Behind the cut of our shear, a sliding bar carries a stop plate that sets the strip width. Please design the piece that joins plate to bar, 300 a year.

The datum is the bar's axis at its rear end face. The bar is 45 mm square and lies on its corner. Its end has two M10 threads, 12 mm above and 12 mm below the axis.

The stop plate is 700 mm long, 100 mm high and 8 mm thick, centred 141 mm above the axis. Its rear face is flush with the bar's end face. It has two M8 threads at that height, 55 mm to either side.

Sheets are pushed against the plate by hand, 185 mm above the axis. The plate must stay upright and be capable of being levelled. The cutting arm comes down to 199 mm above the axis, and this piece passes beneath it. Offcuts and flakes fall around it.

Bar end and plate back lie in one plane, so a flat piece screwed behind both is enough, with no bend or weld. It is laser cut from 12 mm S235 and zinc plated.

A sheet pushing at 185 mm bends it most at the upper bar screw. There the width left beside the hole is 52.6 mm, so each 100 N gives 100 x 173 / 1,262 mm³ = 14 MPa.

The lower end follows the bar's own corner, so nothing sticks out beyond the bar. From its 64 mm width the piece flares through large radii to 150 mm, to reach the plate's screws 110 mm apart. Its top stops at 163 mm, 28 mm below the plate's upper edge, so the plate meets the sheet and the arm passes well clear.

The holes are 11 mm for M10 and 9 mm for M8. That play lets the fitter level the plate before tightening. Two screws at each joint stop it from turning afterwards.

The part in FreeCAD (millimetres):

```python
"""Gauge carrier."""

import math
import FreeCAD as App
import Part
from FreeCAD import Vector

TABLE_H = 760
GAUGE_Z = 575
GAUGE_SQ = 45
PLATE_H = 100
PLATE_UP = 6
PLATE_Z = TABLE_H + PLATE_UP - PLATE_H / 2 - GAUGE_Z
CARRIER_T, CARRIER_SCREWS, PLATE_SCREWS = 12, [(0, -12), (0, 12)], [(-55, PLATE_Z), (55, PLATE_Z)]


def rounded(corners):
    """A face through corners (u, v, radius)."""
    points = [Vector(u, v, 0) for u, v, _ in corners]
    arcs = []
    for i, (_, _, radius) in enumerate(corners):
        corner = points[i]
        back = (points[i - 1] - corner).normalize()
        ahead = (points[(i + 1) % len(points)] - corner).normalize()
        half_angle = back.getAngle(ahead) / 2
        setback = radius / math.tan(half_angle)
        middle = (back + ahead).normalize() * (radius / math.sin(half_angle) - radius)
        arcs.append((corner + back * setback, corner + middle, corner + ahead * setback))
    edges = []
    for i, arc in enumerate(arcs):
        edges.append(Part.LineSegment(arcs[i - 1][2], arc[0]).toShape())
        edges.append(Part.Arc(*arc).toShape())
    return Part.Face(Part.Wire(edges))


def mirrored(half):
    return half + [(-c[0], *c[1:]) for c in reversed(half)]


# lies flat
half = GAUGE_SQ / math.sqrt(2)
edge = [(half, 0, 5), (half, 60, 60), (75, PLATE_Z - 25, 10), (75, PLATE_Z + 22, 5)]
carrier = rounded([(0, -half, 5), *mirrored(edge)]).extrude(Vector(0, 0, CARRIER_T))
holes = [Part.makeCylinder(11 / 2, CARRIER_T, Vector(x, y, 0)) for x, y in CARRIER_SCREWS]
holes += [Part.makeCylinder(9 / 2, CARRIER_T, Vector(x, y, 0)) for x, y in PLATE_SCREWS]
carrier = carrier.cut(holes)

result = carrier
Part.show(result)
```
